Riggers screw M24 eye bolts to DIN 580 into a vehicle's frame, to lift its 2,500 kg or to tow it. Each needs a threaded seat in the frame's 12 mm top plate, through a 50 mm hole; a 3 mm cover with a 54 mm hole lies on that plate, and the seat must end flush with the cover. Four seats share the lift, but on an uneven sling two may carry it all, 12.3 kN each, straight up; 240 are made a year, and they may be welded to the plate.

The pull is upward, so the socket goes in from below and bears against the plate's underside with a shoulder. The weld then holds it in place but does not carry the lift alone. The shoulder is 58 mm across, less a 0.5 mm chamfer, over a 50 mm hole: 12.3 kN on 588 mm² is 21 MPa.

It is a plain turned part in S355, which welds well to the frame. The neck is 49.4 mm in diameter and 15 mm long, so it passes plate and cover and ends flush. Below the shoulder the body goes down another 40 mm.

The M24 thread runs through all 55 mm, which takes the eye bolt's whole shank. Chamfers of 1 mm break the outer edges at both ends, and the upper one helps it into the hole.

The part in CadQuery (millimetres):

```python
"""Eye socket."""

import cadquery as cq

SKIN = 3
PLATE = 12
EYE_D = 50
EYE_H = 55
EYE_SHOULDER = EYE_H - SKIN - PLATE

socket = (
    cq.Workplane("XY")
    .circle(58 / 2)
    .extrude(EYE_SHOULDER)
    .faces("<Z").edges().chamfer(1)
    .faces(">Z").edges().chamfer(0.5)
    .faces(">Z").workplane()
    .circle((EYE_D - 0.6) / 2)
    .extrude(EYE_H - EYE_SHOULDER)
    .faces(">Z").edges().chamfer(1)
    .faces(">Z").workplane()
    .hole(24)  # M24 for a DIN 580 eye bolt
)

result = socket
```
